A hollow servo motor in a robot joint needs its rear end closed by a piece that holds the shaft's fixed bearing (25 × 37 × 7), which takes the wave generator's thrust both ways and an 80 N spring. Measured rearward from the aluminium motor carrier's end face, which is 91 mm across with a 76 mm bore, the bearing lies from −0.5 to 6.5 mm and a brake of 91 mm seats at 8.1 mm with a 37 mm spigot that is 1.5 mm long; the stator's end turns begin 3 mm inside the carrier. Three M3 screws on an 83.5 mm circle, at 60°, 180° and 300° from a 6 mm slot for the motor leads, pass through from the brake to the carrier, which also has two M2 threads on that circle at ±100° from the slot, and 1,200 pieces are made a year.

The bearing must not move either way, so its outer ring is bonded in a 37.02 mm seat against a 1.5 mm lip, and the brake's spigot shuts it in from behind. C45 steel expands with the bearing, which keeps that bond line even as the motor warms.

I turn the disc from bar, 91 mm across to match its neighbours. Its pilot of 76.02 mm sits in the cold carrier without play and is 2 mm long, which leaves 1 mm to the end turns. The aluminium carrier outgrows the steel pilot by 0.9 µm per kelvin, so that press is gone once the motor has warmed by about 22 K; the clamp of the three M3 screws then keeps the shield in place.

During assembly the spring would push the shield off before the brake and its long screws are on. Two M2 screws therefore hold it by themselves. Their heads lie in pockets 4.6 mm deep, below the brake's face, with 3.5 mm of steel under them. At ±100° they aren't opposite each other, so they fit only when the lead slots line up.

The model, in build123d:

```python
"""Shoulder end shield. The motor carrier's end face lies at z = -48.5, and rearward is -z."""

import math
from types import SimpleNamespace as Sizes
from build123d import *

EFFICIENCY = 0.7
LEAD_IN = 0.5
BEARING_BOND = 0.02
REGISTER = 0.02
PITCH = {2: 0.4, 2.5: 0.45, 3: 0.5, 4: 0.7, 6: 1, 8: 0.75, 12: 1, 20: 1.5}
CLEARANCE = {2: 2.4, 2.5: 2.9, 3: 3.4, 4: 4.5, 6: 6.6}
HEAD = {2: 3.8, 2.5: 4.5, 3: 5.5, 4: 7}  # ISO 4762
DRILL_POINT = 140


def cartridge(**sizes):
    """Adds the levels along the axis: z = 0 is the housing's mouth, +z is toward the link."""
    j = Sizes(**sizes)
    j.race_top = j.ring - j.lip
    j.race_foot = j.race_top - j.race
    j.brim_foot = j.race_foot - BRIM
    j.seat = j.brim_foot - j.flange
    j.spline_foot = j.race_top + 1
    j.spline_top = j.spline_foot + j.spline_w
    j.wave_top = j.spline_top - WAVE_GAP
    j.wave_foot = j.wave_top - j.wave_w
    j.shaft_top = j.spline_top + j.seal_w - 1
    j.output = j.spline_top + j.output_w
    j.heads = j.output + j.link_wall
    j.neck_top = j.output + PILOT_HEIGHT + j.neck
    j.nose = j.wave_foot - NOSE_GAP
    j.shaft_seal_foot = j.nose - j.seal_w
    j.spring_foot = j.shaft_seal_foot - 1.5 - WAVE_SPRING
    j.front_bearing = j.spring_foot - j.bearing_w
    j.stator_top = j.seat - 1.5
    j.rotor_top = j.stator_top - END_TURNS
    j.rotor_foot = j.stator_top - j.stator_l + END_TURNS
    j.shield_top = j.stator_top - j.stator_l - 3
    j.rear_bearing = j.shield_top + 0.5 - j.bearing_w
    j.brake_top = j.rear_bearing - BRAKE_SPIGOT - SPIGOT_GAP
    j.brake_foot = j.brake_top - j.brake_l
    j.shaft_foot = j.brake_foot - 3.5
    j.tail = j.brake_foot - MOUNT_HEIGHT - READ_HEAD
    j.tube_end = j.tail - TAIL_BEARING_W - TAIL_END_PLAY - 1
    j.rollers = (j.race_foot + j.race_top - 3) / 2
    j.stack_circle = (j.carrier + j.stator) / 2
    j.rated = min(int(EFFICIENCY * j.watts / math.radians(j.speed)), j.mean)
    return j


BRIM = 3
END_TURNS = 4
WAVE_GAP = 1.7
NOSE_GAP = 1.5
WAVE_SPRING = 2
BRAKE_SPIGOT = 1.5
SPIGOT_GAP = 0.1
MOUNT_HEIGHT = 6
READ_HEAD = 2
TAIL_BEARING_W = 4
PILOT_HEIGHT = 3
TAIL_END_PLAY = 0.1
KEEPER = 2
SHIELD_GRIP = 3.5
SHIELD_KEEPER_ANGLE = 100
LARGE = cartridge(
    size=25, mean=140, peak=204, watts=560, holds=2.4, speed=180, preload=80, grams=dict(gear=520, race=790, stator=620, rotor=160, brake=330),
    outer=110, circle=102, screws=12, screw=4, screw_l=35, ring=16, lip=2.5, race=18, flange=4.5, mouth=94, pin_circle=102,
    spline=85, spline_w=12, flex=63, wave_w=9, seal=94, output_circle=77, places=16, skip=8, link_screw_l=35, dowel=4, dowel_l=20, output_w=5, pilot=64, link_wall=7, neck=12, clip=6.5,
    carrier=91, stator=76, stator_l=32, rotor=46, rotor_seat=28, journal=25, bearing=37, bearing_w=7, bearing_name=6805, snap=24.3, track=24, shaft_seal=32, collar=28, collar_seal=35, seal_w=4,
    hub=23, flats=22, encoder_seat=22, shaft_bore=19.5, tube=18, tube_wall=1.5, bridge=4.5, brake_l=14, stack=3, stack_l=30, encoder=42, tail_bore=20, tail_bearing=27, tail_name=6704, notch=6)


def polar(radius, angle):
    return radius * math.cos(math.radians(angle)), radius * math.sin(math.radians(angle))


def circle_of(diameter, count, start=0):
    return [polar(diameter / 2, start + 360 * k / count) for k in range(count)]


def chamfered(profile):
    """A profile of (r, z) corners; a third number breaks that corner."""
    points = []
    for before, p, after in zip(profile[-1:] + profile, profile, profile[1:] + profile):
        here = Vector(*p[:2])
        points += [here + (Vector(*q[:2]) - here).normalized() * p[2] for q in (before, after)] if len(p) > 2 else [here]
    return [(p.X, p.Y) for p in points]


def half_section(profile):
    return Face(Wire.make_polygon([(r, 0, z) for r, z in chamfered(profile)]))


def holes(kind, d, points, z, depth, through=False, way=-1):
    """A group of "drill", "ream", "tap" or "sink" (flat-bottomed) holes that start at z and run along way."""
    core = round(d - PITCH[d], 1 if d > 3 else 2) if kind == "tap" else round(d - 0.2, 1) if kind == "ream" else d
    drilled = depth if through or kind in ("drill", "sink") else depth + (2 * PITCH[d] + 0.5 if kind == "tap" else 1)
    return Sizes(kind=kind, d=d, core=core, points=points, z=z, depth=depth, drilled=drilled, through=through, way=way)


def bores(groups, at=Location()):
    """What the hole groups take away."""
    cut = []
    for g in groups:
        bore = g.core
        tip = 0 if g.through or g.kind == "sink" else bore / 2 / math.tan(math.radians(DRILL_POINT / 2))
        steps = [(0, 0), (g.d / 2, 0), (g.d / 2, g.depth), *([(bore / 2, g.depth), (bore / 2, g.drilled)] if g.drilled > g.depth else []), (0, g.drilled + tip)]
        one = Solid.revolve(half_section([(r, g.z + g.way * s) for r, s in steps]), 360, Axis.Z)
        cut += [at * Pos(x, y) * one for x, y in g.points]
    return cut


def oval(width, x0, x1, z=0.0):
    """A slot's outline at height z, with its end centres at x0 and x1."""
    with BuildSketch() as sketch, Locations(((x0 + x1) / 2, 0)):
        SlotCenterToCenter(x1 - x0, width)
    return Pos(0, 0, z) * sketch.face()


def stack_bolts(j):
    return circle_of(j.stack_circle, 3, 60)


def shield_keepers(j):
    """Not quite opposite, so that they go in only when the shield's notch lies on the carrier's."""
    return [polar(j.stack_circle / 2, side * SHIELD_KEEPER_ANGLE) for side in (1, -1)]


def shield_keeper_seat(j):
    return j.shield_top - SHIELD_GRIP


def notch_start(j):
    return (j.stator + j.notch) / 2 + 0.5


def lead_notch(j, z):
    """The way of the motor's leads along the cartridge."""
    return oval(j.notch, notch_start(j), j.carrier, z)


def shield_profile(j):
    """Holds the fixed bearing, whose outer ring is bonded against a lip and shut in by the brake's spigot. Its pilot sits in the cold carrier without play."""
    pilot, seat, lip, top = (j.stator + REGISTER) / 2, (j.bearing + BEARING_BOND) / 2, j.bearing / 2 - 1.5, j.rear_bearing + j.bearing_w
    return [(lip, j.shield_top + 2, 0.3), (pilot, j.shield_top + 2, 0.3), (pilot, j.shield_top), (j.carrier / 2, j.shield_top, 0.3),
            (j.carrier / 2, j.brake_top, 0.3), (seat, j.brake_top, LEAD_IN), (seat, top), (lip, top)]


def shield_holes(j):
    """For the stack screws, and for the two keepers, whose heads lie sunk under the brake."""
    seat = shield_keeper_seat(j)
    return [holes("drill", CLEARANCE[j.stack], stack_bolts(j), j.brake_top, j.shield_top - j.brake_top + 2, True, 1),
            holes("sink", HEAD[KEEPER] + 0.4, shield_keepers(j), j.brake_top, seat - j.brake_top, way=1), holes("drill", CLEARANCE[KEEPER], shield_keepers(j), seat, SHIELD_GRIP, True, 1)]


j = LARGE

with BuildPart() as shield:
    revolve(half_section(shield_profile(j)), Axis.Z)
    add(bores(shield_holes(j)), mode=Mode.SUBTRACT)
    extrude(lead_notch(j, j.brake_top), j.shield_top - j.brake_top, (0, 0, 1), mode=Mode.SUBTRACT)

result = shield.part
```
